Visitors see stacks of paper cups standing beside a robot arm, and the arm takes cups from them; design the board they stand on. It lies on the flat tops of two 40 mm square posts, each with an M8 thread in its middle: take the first post's middle as datum, with x toward the robot's tower and y outward, so that the second post is at x = 574, the tower's wall at x = 594, and the robot's outline at x = -150 and y = 140. It carries up to 5 kg, namely three stacks 80 mm across and a dish of 140 mm in one row, indoors with occasional spills, and one is needed a year.

The row asks for 3 x 80 + 140 = 380 mm plus room for the gripper, and the posts are 574 mm apart, so a board that spans both is long enough. I make it 656 x 195 mm: it stops 3 mm short of the tower's wall and stays inside the robot's outline. The 195 mm width is 55 mm more than the dish.

Plywood 15 mm thick is warm to look at and stiff enough. With 49 N midway, 49 x 574 / 4 = 7,000 N mm on a section of 195 x 15² / 6 = 7,300 mm³ makes 1 MPa, and it sags about half a millimetre.

Two countersunk M8 screws go down into the posts, so nothing stands above the top where a cup might tip. The board is routed in one go, with 12 mm corner radii because people brush past, and varnished against spills.

CAD program (FreeCAD, mm):

```python
"""Shelf. x and y run as in the brief but start at the robot's middle: the first post's middle is at x = -525, y = 310. The underside is at z = 0."""

import FreeCAD as App
import Part
from FreeCAD import Vector

CLEAR = {2: 2.4, 3: 3.4, 4: 4.5, 5: 5.5, 6: 6.6, 8: 9, 10: 11}  # ISO 273, medium
SUNK_HEAD = 2.24  # ISO 10642, times the thread
SKIN = 3
GRID = 40
TOWER_X = 72
RACK_X = (-525, TOWER_X - SKIN - GRID / 2)
RACK_Y = 10
RACK_RUN = 280
SHELF_T = 15
SHELF_X = (-590, 66)
SHELF_Y = (225, 420)
Z = Vector(0, 0, 1)


def sink(shape, places, d, depth):
    """Holes for countersunk screws whose heads lie at the places."""
    head = SUNK_HEAD * d / 2 + 1.2
    for at in places:
        hole = Part.makeCylinder(CLEAR[d] / 2, depth + 2, at - Z * (depth + 1))
        cone = Part.makeCone(head, 0, head, at + Z * 1.2, Z * -1)
        shape = shape.cut(hole).cut(cone)
    return shape


SHELF_POST_Y = RACK_Y + RACK_RUN + GRID / 2
SHELF_SCREWS = [(x, SHELF_POST_Y) for x in RACK_X]

(x0, x1), (y0, y1) = SHELF_X, SHELF_Y
part = Part.makeBox(x1 - x0, y1 - y0, SHELF_T, Vector(x0, y0, 0))
part = part.makeFillet(12, [e for e in part.Edges if e.BoundBox.ZLength > SHELF_T / 2])
part = sink(part, [Vector(x, y, SHELF_T) for x, y in SHELF_SCREWS], 8, SHELF_T)

result = part
Part.show(result)
```
